A printed notice has to go on the shelf in front of a power supply, where a technician reads it before pulling the unit. Measure x from the shelf's left edge and y forward from the unit's front panel, in mm.

The free strip lies between two code labels, which end at y 5.5, and the posts of a pull handle, which begin at y 21. Two feet of that handle reach into the strip as far as y 10.5. The left one covers x 4.5–7.1 and the right one x 58.9–61.5. The shelf is painted steel, 82.5 wide. Hands brush over the notice, indoors. 100,000 a year; print is supplied separately.

The notice should be as deep as the strip allows. I make it 56 by 13, which leaves 1 mm to the code labels and 1.5 mm to the handle's posts. The left edge starts at x 7.5, just clear of the left foot. The right edge is at x 63.5, and the last 19 mm of the shelf's width stay free.

On the right the label runs 2 mm past the other foot, so that corner is cut away. The notch follows the foot with 0.3 mm of clearance and keeps full width beside the panel, where no foot reaches. Without it the label would ride up on the plastic and peel.

Material is white self-adhesive polyester, 0.1 thick, which stands rubbing better than paper. Outer corners have a 1.2 radius so that they do not lift. The two where the notch meets the label's bottom and right edges are rounded to 1.2 too: left sharp, they could be lifted by a passing hand. A steel-rule die cuts the outline in one stroke.

CAD program (FreeCAD, mm):

```python
"""Notice label, print side up. The origin is the label's centre, on its adhesive face.

y runs toward the unit's panel, against the brief's y. HANDLE_Y and NOTICE_LABEL are
measured from the panel, so their y is negative in front of it.
"""

import FreeCAD as App
import Part
from FreeCAD import Vector

HANDLE_X = 33
HANDLE_Y = -34
FOOT_X = 27.2
FOOT_L = 23.5
FOOT_W = 2.6
LABEL_T = 0.1
NOTICE_LABEL, NOTICE_SIZE = (35.5, -13), (56, 13)
size = NOTICE_SIZE
cut_at = (HANDLE_X + FOOT_X - FOOT_W / 2 - 0.3 - NOTICE_LABEL[0], HANDLE_Y + FOOT_L + 0.3 - NOTICE_LABEL[1])


def upright_edges(shape, wanted):
    """Edges along z whose x and y satisfy wanted."""
    edges = []
    for edge in shape.Edges:
        a, b = (v.Point for v in edge.Vertexes)
        if abs(a.z - b.z) > LABEL_T / 2 and wanted(a.x, a.y):
            edges.append(edge)
    return edges


notch = Part.makeBox(10, 10, LABEL_T, Vector(cut_at[0], cut_at[1] - 10, 0))
# the other end lies off the label and stays square
notch = notch.makeFillet(1, upright_edges(notch, lambda x, y: abs(y - cut_at[1]) < 1e-4))

film = Part.makeBox(size[0], size[1], LABEL_T, Vector(-size[0] / 2, -size[1] / 2, 0)).cut(notch)
# all five outer corners, not the notch's inner one
corners = upright_edges(
    film, lambda x, y: abs(abs(x) - size[0] / 2) < 1e-4 or abs(y + size[1] / 2) < 1e-4
)
film = film.makeFillet(1.2, corners)

result = film
Part.show(result)
```
